A demolition robot's welded steel hull needs a closing plate at front and rear, to which a tower with two support legs is bolted; measured from the centre line and the height of the leg hinges, the hull's side walls have outer faces 400 mm apart and reach, over both ends, from 100 mm below to 170 mm above. The tower's flange, 232 x 168 mm, has six M16 threads at 92 mm to each side and 8, 70 and 132 mm up, and two 10 mm dowels stand out of it at 92 mm to each side and 101 mm up, while each leg's two hoses and sensor lead pass through a bought grommet for a 44 mm hole, 140 mm aside and 140 mm up. The legs bring in 14 kN upward with 2.5 kN m of bending, or 6.5 kN m of twist about the hull's long axis, and 80 plates are needed a year.

The plate has to spread a bolted joint into thin hull walls. The screws stand about 100 mm inside the walls, so the plate itself bridges that distance in bending; I make it 15 mm S355.

It measures 416 x 286 mm, which leaves an 8 mm ledge outside the walls for a fillet weld. One outline then serves both ends of the hull.

The screws come from inside into the flange's threads, so the plate has plain 17.5 mm holes. Six M16 screws of grade 10.9, at about 118 kN each and a friction of 0.15, hold some 11 kN m of twist against the 6.5 kN m asked. The dowels only locate the tower, so their holes are 10.2 mm and slip on after welding.

The two 44 mm hose holes lie just outside the flange. Plasma cutting gives the outline, the screw and dowel holes are drilled, and the edges are broken by 0.2 mm for hands and paint.

The model, in CadQuery:

```python
"""Hull end."""

import cadquery as cq

CLEAR = {3: 3.4, 4: 4.5, 6: 6.6, 8: 9, 10: 11, 12: 13.5, 16: 17.5}
DOWEL_SLIP = 10.2
EDGE_BREAK = 0.2
END_T, END_HALF, END_BOTTOM, END_TOP = 15, 208, -108, 178
LEG_HOSE_HOLE = (140, 140, 44)
NECK_Y = 70
TOWER_SCREWS = [(x, NECK_Y + y) for x in (-92, 92) for y in (-62, 0, 62)]
TOWER_DOWELS = [(x, NECK_Y + 31) for x in (-92, 92)]

x, y, d = LEG_HOSE_HOLE
result = (
    cq.Workplane("XY")
    .center(0, (END_BOTTOM + END_TOP) / 2)
    .rect(2 * END_HALF, END_TOP - END_BOTTOM)
    .extrude(END_T)
    .edges("|Z")
    .fillet(6)
    .faces("|Z")
    .edges()
    .chamfer(EDGE_BREAK)
    .faces(">Z")
    .workplane(origin=(0, 0, 0))
    .pushPoints(TOWER_SCREWS)
    .hole(CLEAR[16])
    .pushPoints(TOWER_DOWELS)
    .hole(DOWEL_SLIP)
    .pushPoints([(-x, y), (x, y)])
    .hole(d)
)
```
